- Turns a 1 mm braided tendon through a right angle, from a spool up through a plate.
- Datum: the plate's underside (z 0) and the axis of its 5.1 mm hole. The plate is 3 thick and also has a 2.7 mm hole at x 5.5.
- The tendon comes from +X, its centre 7.65 below the plate on average and wandering ±0.95 as the spool fills. Its spool stands 22 to 24 from the hole's axis. The tendon leaves upward through the 5.1 hole, leaning 12 to 17° off the axis, to a side that varies.
- Worst pull 740 N, held for long periods; it also runs under 144 N.
- In one place two of these sit side by side, axes 7 apart, each turned 22° outward toward its spool. They must not touch.
- Apart from a low screw head, nothing may stand above the plate. Dry indoor use.
- Yearly need: 80.

A pulley would need an axle and bearings in a space 7 mm deep, so the line slides over a fixed round face. Its radius is 6 mm, six times the line's thickness, and runs tangentially into a 2 mm bore. Under 740 N the line presses with about 740 / (6 × 1) = 123 MPa, which 7075 bears easily.

The pull acts toward the spool and upward, so it presses the guide's front against the plate. A 5 mm spigot in the plate's hole takes the sideways 740 N at about 45 MPa in shear, and one M2.5 screw stops the guide turning, dropping or tipping about its front edge. The sideways pull acts 9.05 below the spigot's middle, the upward pull 7.7 behind that edge and the screw 2.7 behind it, so the screw takes up to (740 × 9.05 − 720 × 7.7) / 2.7 = 430 N, about 125 MPa, which it bears. The spigot ends 0.2 below the plate's top, and its bore opens in a round mouth for the line.

The body is 5.6 wide, with 2 mm radii at its tail. With square corners the two neighbours would overlap; rounded, they stand about 0.9 apart. The round face is milled in strokes along the tendon's way, then the part is tumbled. In three places a square edge would still cut the line, so it runs on a round there:

- The leaning line turns over the bore's upper end, with some 160 N at full pull. A countersink would leave a ridge there, which tumbling alone doesn't make safe, so the bore has a mouth of 3 mm radius that opens from 2 to 3.8 over the top 2.1 mm. There the line presses with 740 / (3 × 1) = 247 MPa, about half of what 7075-T6 yields at.
- When the spool is full, the line comes in 0.95 higher and would bend up to 4° over a square edge at x 8.2. The 6 mm round runs on from x 7 to that end, which takes off 0.12 there and lets the line leave the face smoothly.
- When the line leans across the guide, it is drawn sideways with some 70 N at full pull. On a plain face it would meet the bore's square lower rim, so the face has a round-bottomed groove, 2 wide and 1 deep, that runs straight into the bore. The groove's floor keeps the 6 mm round where it is, and a lip stands 1 mm proud on each side of the line, no lower than the line itself. Over both lips it measures 3.6: beside some of the guides stands the bearing boss of a drive, into which lips as wide as the body would cut by 0.1. These clear it by 0.5.

The part in CadQuery (millimetres):

```python
"""Tendon guide. Hangs under the plate, and turns a tendon from its spool up through it."""

import cadquery as cq

LOWER_T = 4
MIDDLE_T = 3
DRIVE_H = 25
LOWER_Z = 8
DRIVE_Z = LOWER_Z + LOWER_T + DRIVE_H / 2
MIDDLE_Z = LOWER_Z + LOWER_T + DRIVE_H
DRUM_Z = (0.4, 6.6)
TENDON_D, SPARE_TURNS, WORKING_TURNS = 1, 3, 1.9
TENDON_Z = DRIVE_Z + DRUM_Z[0] + TENDON_D * (0.5 + SPARE_TURNS + WORKING_TURNS / 2)
GUIDE_R, GUIDE_W, GUIDE_L, GUIDE_SPIGOT, GUIDE_SCREW_X, GUIDE_BORE = 6, 5.6, 8.2, 5, 5.5, 2
PITCH = {1.6: 0.35, 2: 0.4, 2.5: 0.45, 3: 0.5, 4: 0.7, 6: 1}


def tapped(at, d, depth, spare=3):
    """The cutter of a blind thread that runs down from a point. It is drilled deeper by its spare pitches."""
    r = d / 2
    core = r - PITCH[d] / 2
    pilot_depth = depth + spare * PITCH[d]
    return (
        cq.Workplane("XZ", origin=at)
        .polyline([(0, 0), (r, 0), (r, -depth), (core, -depth), (core, -pilot_depth), (0, -pilot_depth - 0.6 * core)])
        .close()
        .revolve(360, (0, 0), (0, 1))
    )


GUIDE_H, GUIDE_TOP = MIDDLE_Z - TENDON_Z - TENDON_D / 2, MIDDLE_T - 0.2
SADDLE_X, SADDLE_Z = GUIDE_BORE / 2 + GUIDE_R, GUIDE_R - GUIDE_H  # the centre of the round face, which runs into the bore
LIP_W, MOUTH_R, MOUTH_D = 3.6, 3, 3.8  # width over both lips of the line's groove; the round mouth at the bore's top
MOUTH_Z = GUIDE_TOP - (MOUTH_R ** 2 - (MOUTH_R - (MOUTH_D - GUIDE_BORE) / 2) ** 2) ** 0.5  # where the mouth runs into the bore

body = (
    cq.Workplane("XZ")
    .moveTo(GUIDE_BORE / 2, SADDLE_Z)
    .lineTo(-GUIDE_W / 2, SADDLE_Z)
    .lineTo(-GUIDE_W / 2, 0)
    .lineTo(GUIDE_L, 0)
    .lineTo(GUIDE_L, -GUIDE_H)
    .lineTo(SADDLE_X, -GUIDE_H)
    .tangentArcPoint((GUIDE_BORE / 2, SADDLE_Z), relative=False)
    .close()
    .extrude(GUIDE_W / 2, both=True)
    .faces("<X")
    .edges("|Z")
    .fillet(2)
)

# the lips, as high as the middle of the groove's round, which is the bore's axis
lips = (
    cq.Workplane("XZ")
    .moveTo(SADDLE_X, SADDLE_Z)
    .circle(SADDLE_X)
    .extrude(LIP_W / 2, both=True)
    .intersect(
        cq.Workplane("XZ")
        .moveTo(GUIDE_L - SADDLE_X, SADDLE_Z / 2 - SADDLE_X)
        .rect(2 * SADDLE_X, 2 * SADDLE_X)
        .extrude(LIP_W, both=True)
    )
)

# the groove carries the bore on round the face, and out past the front end
groove = (
    cq.Workplane("XY", origin=(0, 0, SADDLE_Z))
    .circle(GUIDE_BORE / 2)
    .revolve(120, (SADDLE_X, 0), (SADDLE_X, -1))
)

spigot = cq.Workplane("XY").circle(GUIDE_SPIGOT / 2).extrude(GUIDE_TOP)

# the bore with its mouth
bore = (
    cq.Workplane("XZ")
    .moveTo(MOUTH_D / 2, GUIDE_TOP)
    .lineTo(0, GUIDE_TOP)
    .lineTo(0, SADDLE_Z)
    .lineTo(GUIDE_BORE / 2, SADDLE_Z)
    .lineTo(GUIDE_BORE / 2, MOUTH_Z)
    .tangentArcPoint((MOUTH_D / 2, GUIDE_TOP), relative=False)
    .close()
    .revolve(360, (0, 0), (0, 1))
)

result = (
    body.union(lips)
    .cut(groove)
    .union(spigot)
    .cut(bore)
    .cut(tapped((GUIDE_SCREW_X, 0, 0), 2.5, 3.7))
)
```
